This is the bottom of a steel cabinet, 1150 mm long and 300 mm deep, that carries a robot's column. Taking the centre of the cabinet's plan as datum, the 4 mm front sheet has its inner face 146 mm forward, and the removable back panel lies against a plane 150 mm to the rear. Six M4 screws hold the panel's lower edge, 220 mm apart and 21 mm above the floor's underside. A 120 mm square tube with 7.5 mm corners passes down through the floor, centred 25 mm forward of the datum. It is clamped to the left and front while it is being fixed, and pushes sideways with up to 810 N when the arm brakes. End walls and ribs stand on the floor, and 800 are made a year.

Two jobs meet here: holding the column's foot in place and giving the back panel something to screw to. One sheet of 3 mm S235, laser cut and folded once, does both and welds readily to its neighbours.

The column's hole is 120.5 mm square and shifted 0.25 mm to the right and rear. A tube clamped against the left and front edges therefore stands exactly in place, and the 0.5 mm left on the other two sides is closed by the weld. The side load is carried in the sheet's own plane, about 810 / (120 × 3) = 2 MPa on one edge of the hole.

The rear lip rises 33 mm, so the M4 row sits 12 mm below its free edge. Tapped straight into 3 mm, each thread has four turns, enough for a cover and cheaper than inserts.

CAD program (FreeCAD, mm):

```python
"""Cabinet floor."""

import math

import FreeCAD as App
import Part
from FreeCAD import Vector

DECK_T = 4
DECK_L = 1150
DECK_FRONT = -125
DECK_BACK = 175
DECK_W, DECK_Y = DECK_BACK - DECK_FRONT, (DECK_FRONT + DECK_BACK) / 2
WALL_T, WELD_GAP = 3, 0.25
RAIL_W = 33
BACK_SCREW = (4, 8)
BACK_SCREW_IN = 21
BACK_PITCH = 220
BACK_SCREWS = 6
LOWER_COLUMN = (120, 230)
COLUMN_WALL = 5


def drill(shape, places, d, depth):
    hole = Part.makeCylinder(d / 2, depth, Vector(0, 0, -depth))
    return shape.cut([hole.transformed(p.toMatrix()) for p in places])


def fold(edge, length, height, thick):
    """A flange, bent square on a radius of one thickness. At edge, x points out of the flange's outer face, y along it, and z the way the flange rises."""
    def point(x, z):
        return Vector(x, -length / 2, z)

    def bend(radius):
        """The middle of the bend's arc of this radius."""
        return point(-2 * thick + radius * math.sqrt(0.5), 2 * thick - radius * math.sqrt(0.5))

    outer_start, outer_end = point(-2 * thick, 0), point(0, 2 * thick)
    outer_top, inner_top = point(0, height), point(-thick, height)
    inner_end, inner_start = point(-thick, 2 * thick), point(-2 * thick, thick)
    section = Part.Wire([
        Part.Arc(outer_start, bend(2 * thick), outer_end).toShape(),
        Part.LineSegment(outer_end, outer_top).toShape(),
        Part.LineSegment(outer_top, inner_top).toShape(),
        Part.LineSegment(inner_top, inner_end).toShape(),
        Part.Arc(inner_end, bend(thick), inner_start).toShape(),
        Part.LineSegment(inner_start, outer_start).toShape(),
    ])
    flange = Part.Face(section).extrude(Vector(0, length, 0))
    return flange.transformed(edge.toMatrix())


def flat_between(thick, front, back):
    """The level part of the floor, from so far behind the cabinet's front to so far before its back, with the column's hole."""
    side = LOWER_COLUMN[0] + 2 * WELD_GAP  # the column is clamped against its left and front edges
    plate = Part.makeBox(DECK_L, DECK_W - front - back, thick, Vector(-DECK_L / 2, front - DECK_W / 2, 0))
    hole = Part.makeBox(side, side, thick, Vector(WELD_GAP - side / 2, WELD_GAP - DECK_Y - side / 2, 0))
    corners = [e for e in hole.Edges if e.BoundBox.ZLength > thick / 2]
    return plate.cut(hole.makeFillet(1.5 * COLUMN_WALL, corners))


def back_screws(z):
    """One row, in the back lip of the floor."""
    turn = App.Rotation(Vector(1, 0, 0), -90)
    return [App.Placement(Vector((i - (BACK_SCREWS - 1) / 2) * BACK_PITCH, DECK_W / 2, z), turn) for i in range(BACK_SCREWS)]


def floor_folded():
    flat = flat_between(WALL_T, DECK_T, 2 * WALL_T)
    back = App.Placement(Vector(0, DECK_W / 2, 0), App.Rotation(Vector(0, 0, 1), 90))
    return flat.fuse(fold(back, DECK_L, RAIL_W, WALL_T)).removeSplitter()


result = drill(floor_folded(), back_screws(BACK_SCREW_IN), BACK_SCREW[0], WALL_T)
Part.show(result)
```
